- Where it goes: between a pump motor's aluminium housing and the plastic terminal box screwed to its side. It keeps soap solution away from mains wiring.
- Datum: the pad's centreline, x along it, y across.
- Housing: a flat pad 32 mm wide (y = ±16), longer than the box, with 1 mm edge radii. It gets warm; the motor sheds about 100 W.
- Box: floor 2.5 mm thick, 76.7 mm long (x = ±38.3), wider than the pad. Its opening spans x = -24 to 16, y = -11.5 to 12.5.
- Through that opening pass the motor leads, in a bush 12.4 mm across at (-17, -3), and the earth screw at (-8, 7), which must bear on bare metal.
- Round stops under the floor, 7.5 mm across, hold it 1.4 mm off the pad at x = -31 and 27, y = ±9. The box's screws run through them.
- Air 0 to 50 °C; splashes, no pressure.
- 3,000 pieces a year.

Only splashes have to be kept out, and one side of the joint is a thin plastic floor. Solid rubber would push that floor up between its screws. Closed-cell EPDM foam yields easily, takes up no water and stands the housing's warmth.

The sheet is 2 mm thick. The stops leave 1.4 mm, so it is squeezed by 30%, enough to follow a moulded floor that isn't quite flat.

It is die-cut in one piece, 76 x 32 mm: as wide as the pad and just inside the box's length. The 40 x 24 mm window matches the opening in the floor. The lead bush and earth screw therefore stand clear of the foam, and the earth terminal sits metal to metal.

Four 7.5 mm holes slip over the stops, which locate the gasket and keep foam out from under them. The narrowest webs, beside these holes, are 3.25 mm, so the soft sheet can still be cut and handled without tearing.

The model, in build123d:

```python
"""Box gasket. The origin is the middle of the box's floor, so the pad's centreline lies at y = 8."""

from build123d import *

PAD_W = 32
GASKET_T = 2
BOX_DOWN = 8
BOX_W = 78
BOX_SCREWS = [(x, BOX_DOWN + y) for x in (-31, 27) for y in (-9, 9)]
WINDOW_AT = (-4, 8.5)
WINDOW = (40, 24)
FLOOR_STOP_D = 7.5
CUT = Mode.SUBTRACT


def box_floor_holes(d):
    with BuildSketch() as s:
        with Locations(WINDOW_AT):
            RectangleRounded(*WINDOW, 3)
        with Locations(*BOX_SCREWS):
            Circle(d / 2)
    return s.sketch


with BuildPart() as p:
    with BuildSketch():
        with Locations((0, BOX_DOWN)):
            RectangleRounded(BOX_W - 2, PAD_W, 3)
        add(box_floor_holes(FLOOR_STOP_D), mode=CUT)
    extrude(amount=GASKET_T)

result = p.part
```
